Two motor controllers and their switchgear share one mounting plate in the tail of a robot. It goes in fully equipped through a hatch of 390 × 724 mm. 200 a year.

Datum: the plate's centre; x forward, y left, in mm.
- Two steel bars below, at x = ±75, with M8 threads at y = ±110.
- Heat-conducting blocks below, x = ±60, y = ±150 to ±296, lead to the hull's belly.
- Controllers at y = ±235: M5 fixings at x = ±78, 50 to each side in y.
- Contactor and converter: M5 at x = −3, y = ±72 and ±156. Fuse: M5 at x = 2, y = ±42.
- Busbars: M5 at x = −33 and −70, y = ±68.
- M5 × 12 screws pass through 5 mm feet.
- Each controller sheds about 150 W.
- Free space: 200 × 660.

Heat has to cross from each controller to the block under it, so the plate is aluminium. It is 6061-T6, which also holds a thread. Through 8 mm and the block's 120 × 146 mm, 150 W costs only about 0.4 K.

The thickness comes from the screws: M5 × 12 through a 5 mm foot reaches 7 mm deep, so 8 mm gives a full thread without the tip touching the blocks or bars below.

At 180 × 600 mm the outermost controller screws lie 12 mm from the long edges and 15 mm from the ends. The plate weighs about 2.3 kg and passes the hatch flat. Corners are rounded to 8 mm.

Eighteen holes are tapped M5, so everything is screwed on from above at the bench. Four plain 9 mm holes then take the M8 bolts into the bars. It is laser-cut, tapped and left bare, since paint would hinder the heat.

The model, in CadQuery:

```python
"""Heat spreader."""

import cadquery as cq

BEARER_HOLES_U = 110
SPREADER_BEARERS_X = (-777, -627)
SPREADER, SPREADER_X = (180, 600, 8), -702
CONTROLLER_U = 235
CONTROLLER_HOLES = (78, 50)
CONTACTOR_AT, CONVERTER_AT, FUSE_AT, BUSBARS_X, FOOT_HOLES, BUSBAR_HOLES = (-705, 114), (-705, -114), (-700, 0), (-735, -772), 42, 68
BOTH = (-1, 1)  # right, left


def corners(x, y, at=(0, 0)):
    return [(at[0] + i * x, at[1] + j * y) for i in BOTH for j in BOTH]


SPREADER_BOLTS = [(x, s * BEARER_HOLES_U) for x in SPREADER_BEARERS_X for s in BOTH]
SPREADER_TAPS = ([p for s in BOTH for p in corners(*CONTROLLER_HOLES, (SPREADER_X, s * CONTROLLER_U))]
                 + [(x, y + s * FOOT_HOLES) for x, y in (CONTACTOR_AT, CONVERTER_AT, FUSE_AT) for s in BOTH] + [(x, s * BUSBAR_HOLES) for x in BUSBARS_X for s in BOTH])

spreader = (
    cq.Workplane("XY")
    .box(*SPREADER, centered=(True, True, False))
    .edges("|Z").fillet(8)
    .faces(">Z").workplane(origin=(0, 0, 0))
    .pushPoints([(x - SPREADER_X, y) for x, y in SPREADER_BOLTS]).hole(9)
    .faces(">Z").workplane(origin=(0, 0, 0))
    .pushPoints([(x - SPREADER_X, y) for x, y in SPREADER_TAPS]).hole(5)
)

result = spreader
```
